Design the top surface on which a guided vehicle carries racks. Coordinates start at the middle of its underside, x lengthwise.

It lies on a 2 mm sheet over steel tubes 30 mm wide: two lengthwise at y ±105, and three across at x 0 and ±295. Around the edge, under the sheet, runs a dust seal's steel frame, 730 × 524 mm outside and 4 mm thick. The top must cover it. The frame has M4 threads at (0 and ±316, ±253) and (±356, 0 and ±213).

Racks weigh 150 kg and stand on two cross rails, 40 mm wide at 600 mm centres, up to 15 mm off. One rail can carry 1,100 N, and a careless placing may put it between tubes. Racks slide a little as they land, so nothing may catch them. The top may not exceed 800 × 600 mm. 200 a year.

Racks scrape and knock this surface, so it is a plain 5 mm plate of S235, laser cut, countersunk and powder coated. A scratched coat can be touched up, and twelve screws release the whole plate.

At 736 × 530 mm it covers the seal's frame with 3 mm to spare all round. The rack's rails reach 335 mm from the middle at worst, and the plate ends at 368 mm.

Normally the rails land almost over the outer cross tubes. If one lands midway between tubes, it puts 1,100 N on a 265 mm span. Counted as a simple beam across the full width, that is 1,100 × 265/4 = 72,900 N mm, or 33 MPa, and the plate sinks about 0.37 mm.

The screws are M4 with sunk heads, and their holes are 5 mm, which allows for 0.5 mm of scatter in the frame's threads. In a countersink 8.96 mm across, just the size of the head, a screw 0.5 mm off centre would ride up its cone and stand up to 0.5 mm proud, where a rail can catch it. So the countersinks are 10.4 mm across, which sinks a centred head by 0.7 mm and one 0.5 mm off by 0.2 mm. The screws are 10 mm long and reach at most 10.7 mm down, so they end within the seal's frame, whose underside lies 11 mm down.

The part in CadQuery (millimetres):

```python
"""Platform."""

import cadquery as cq

PLATFORM = (736, 530)
PLATFORM_T = 5
PLATFORM_SCREWS = [(x, s * 253) for x in (-316, 0, 316) for s in (-1, 1)] + [(s * 356, y) for y in (-213, 0, 213) for s in (-1, 1)]
PLATFORM_SINK = 10.4  # an M4 head, 8.96 across, stays under the surface even 0.5 off centre
WIDE_M4 = 5

platform = (
    cq.Workplane("XY")
    .rect(*PLATFORM)
    .extrude(PLATFORM_T)
    .edges("|Z")
    .fillet(2)
    .faces(">Z")
    .workplane()
    .pushPoints(PLATFORM_SCREWS)
    .cskHole(WIDE_M4, PLATFORM_SINK, 90)
)

result = platform
```
